Behind a robot's skirt lie its batteries and wiring, which staff must reach. This is the skirt's rear half, from the axle's plane back. Datum: floor centre, mm.
- Panels and lids lie on its outside, at these radii (height: radius): 30: 254, 150: 267, 300: 263, 450: 243, 600: 212, 750: 171, 850: 137, 925: 111, 1,030: 99, 1,090: 106.
- Two lids meet at height 480 and together fill an opening with half widths 140 at 150, 131 at 440, 119 at 600, 87 at 892 and 70 at 976. Their M4 screws: (±77, 892), (±97, 700), (±114, 510), (±118, 450), (±126, 205).
- Batteries with a 77 × 167 end must pass behind the lower lid.
- The torso ends inside it, at about 1,008 behind and 1,021 at the sides, and must be covered.
- Charging socket, 12 mm thread, at 88.
- Six flush M3 ring screws at 132.7, at ±15, ±45, ±75 degrees from the rear.
- 200 a year.

The lids need something to lie on, so the openings are smaller than the lids. A ledge 25 mm wide runs round each one and carries the screw holes. At the foot it narrows to 12 mm, because the batteries are lifted over it. That leaves a lower opening from 162 to 455 mm, 293 high, for a battery end of 167. Between the openings a 50 mm band ties the two sides together and takes both lids' edges.

It is vacuum-formed from ABS with a 3 mm wall. As a half bell it draws off rearwards, and the openings are routed afterwards.

The top edge climbs from 1,030 at the sides to 1,072 behind. It overlaps the torso by 9 mm at the sides and about 64 mm at the back, and reads as a waistband. The socket's hole is 12.5 mm, and the ring screws are countersunk.

CAD program (build123d, mm):

```python
"""Skirt back. It shows as the waistband; below that, overskirt and covers lie on it."""

import math
from functools import cache
from build123d import *

WALL = 3
BOND = 0.2  # glue line in lap joints
BUTT = 0.09  # each shell stops so far short of a butt joint, for the glue
HEM, WAIST = 30, 1030
BELL = [(249, 0), (254, HEM), (267, 150), (263, 300), (243, 450), (212, 600), (171, 750), (137, 850), (111, 925), (101, 975), (99, WAIST), (106, 1090)]
OVER = BOND + WALL  # the overskirt and the covers stand this far out
WAISTBAND = [(0, 1072), (35, 1069), (62, 1061), (82, 1049), (93, 1038), (99, WAIST), (108, 1016)]  # (y, z): it climbs toward the back
HATCH = [(976, 70), (892, 87), (800, 99), (600, 119), (440, 131), (150, 140)]  # (z, half width) of the opening for both covers
HATCH_SPLIT = 480
HATCH_R = 48
LEDGE, SILL = 25, 12  # on which the covers lie; it is narrow at the bottom, where the batteries pass
COVER_SCREWS = [(77, 892), (97, 700), (114, 510), (118, 450), (126, 205)]  # (y, z)
SOCKET_Z = 88
SOCKET_HOLE = 12.5
RING_ANGLES = (15, 45, 75, 105)
RING_SINK = 0.3
THICK_T = 6.35
CLEAR = {3: 3.4, 4: 4.5, 5: 5.5, 6: 6.6, 8: 9}
SUNK = {3: 6.75, 4: 9}  # countersinks for ISO 10642
CHASSIS_Z = 120
CHASSIS_T = 9.53
FLOOR = CHASSIS_Z + CHASSIS_T
SIDE = Plane.XZ  # sketches in (x, z)


def slab(low, high):
    return Solid.make_box(*(Vector(high) - Vector(low)), Plane(low))


def prism(plane, face, start, end):
    """An outline drawn on that plane, from start to end along its normal."""
    return Solid.extrude(plane.offset(start) * face, plane.z_dir * (end - start))


def region(curve, *corners):
    """The face between a spline through the points of curve and straight lines through the corners."""
    return Face(Wire([Edge.make_spline([Vector(p) for p in curve]), *Wire.make_polygon([curve[-1], *corners, curve[0]], close=False).edges()]))


def both_sides(half):
    return [*((-y, z) for y, z in half[:0:-1]), *half]


@cache
def bell_line(out=0.0):
    line = Edge.make_spline([Vector(p) for p in BELL])
    return Edge.make_spline([line @ (k / 30) + (line % (k / 30)).rotate(Axis.Z, -90) * out for k in range(31)], parameters=[4 * k / 30 for k in range(31)])


def on_bell(z, out=0.0):
    """Radius and outward normal (r, z) of the bell at that height."""
    low, high = 0.0, 1.0
    for _ in range(30):
        share = (low + high) / 2
        low, high = (share, high) if (bell_line(out) @ share).Y < z else (low, share)
    return (bell_line(out) @ share).X, (bell_line(out) % share).rotate(Axis.Z, -90)


def seat(y, z, way, out=0.0):
    """A plane that touches the bell in front (way -1) or behind (1)."""
    radius, normal = on_bell(z, out)
    radial = Vector(way * math.sqrt(radius**2 - y**2), y) / radius
    return Plane(radial * radius + Vector(0, 0, z), radial.rotate(Axis.Z, 90), radial * normal.X + Vector(0, 0, normal.Y))


@cache
def bell(out, start):
    """A wall of the skirt whose outside stands so far out, swept through 200 degrees from start."""
    outer, inner = bell_line(out), bell_line(out - WALL)
    with BuildPart() as wall:
        with BuildSketch(SIDE.rotated((0, 0, start))):
            with BuildLine():
                add([outer, inner])
                Line(outer @ 0, inner @ 0)
                Line(outer @ 1, inner @ 1)
            make_face()
        revolve(axis=Axis.Z, revolution_arc=200)
    return wall.part


def trim_outline(half, end):
    """What lies between a line that is the same on both sides, and the height end."""
    edge, wide = both_sides(half), math.copysign(150, half[-1][0])
    return region(edge, (wide, edge[-1][1]), (wide, end), (-wide, end), (-wide, edge[0][1]))


def waistband_outline():
    return trim_outline(WAISTBAND, WAIST + 100)


@cache
def hatch_outline(low, high, inset=0.0, corner=6):
    """The rear opening between two heights, as seen from behind."""
    (top, _), (bottom, _) = HATCH[0], HATCH[-1]
    sill = low + (min(inset, SILL) if low == bottom else inset)
    with BuildSketch() as hatch:
        with BuildLine():
            edge = Spline([(w - inset, z) for z, w in HATCH])
            Line(edge @ 0, (0, top))
            Line(edge @ 1, (0, bottom))
            mirror(about=Plane.YZ)
        make_face()
        with Locations((0, (sill + high - inset) / 2)):
            Rectangle(400, high - inset - sill, mode=Mode.INTERSECT)
        for z, end in ((high - inset, high == top), (sill, low == bottom)):
            fillet([v for v in hatch.vertices() if abs(v.Y - z) < 0.01 and abs(v.X) > 1], HATCH_R - inset if end else corner)
    return hatch.face()


def cover_span(upper):
    return (HATCH_SPLIT, HATCH[0][0]) if upper else (HATCH[-1][0], HATCH_SPLIT)


def cover_seats(upper=None):
    return [seat(side * y, z, 1, OVER) for y, z in COVER_SCREWS for side in (-1, 1) if upper in (None, z > HATCH_SPLIT)]


def ring_seats(way=None):
    """The level screws into the ring's edge: those in front (way -1), those behind (1), or all."""
    z = FLOOR + THICK_T / 2
    ways = [Vector(1, 0, 0).rotate(Axis.Z, side * angle) for angle in RING_ANGLES for side in (-1, 1)]
    return [Plane(Vector(0, 0, z) + out * (on_bell(z)[0] - RING_SINK), (0, 0, 1), out) for out in ways if way is None or out.X * way > 0]


def socket_seat():
    return seat(0, SOCKET_Z, 1)


def back_holes():
    return [(socket_seat(), SOCKET_HOLE), *((place, CLEAR[4]) for place in cover_seats())]


def drill(holes, depth=10):
    """Holes square to a curved wall."""
    add([Solid.make_cylinder(d / 2, 2 * depth, place.offset(-depth)) for place, d in holes], mode=Mode.SUBTRACT)


with BuildPart() as skirt:
    add(bell(0, -100))
    add(slab((BUTT, -300, HEM), (300, 300, 1200)), mode=Mode.INTERSECT)
    add(prism(Plane.YZ, waistband_outline(), -10, 300), mode=Mode.SUBTRACT)
    add([prism(Plane.YZ, hatch_outline(*cover_span(upper), LEDGE), 0, 300) for upper in (True, False)], mode=Mode.SUBTRACT)
    drill(back_holes())
    with Locations(ring_seats(1)):
        CounterSinkHole(CLEAR[3] / 2, SUNK[3] / 2, 2 * WALL, counter_sink_angle=90)

result = skirt.part
```
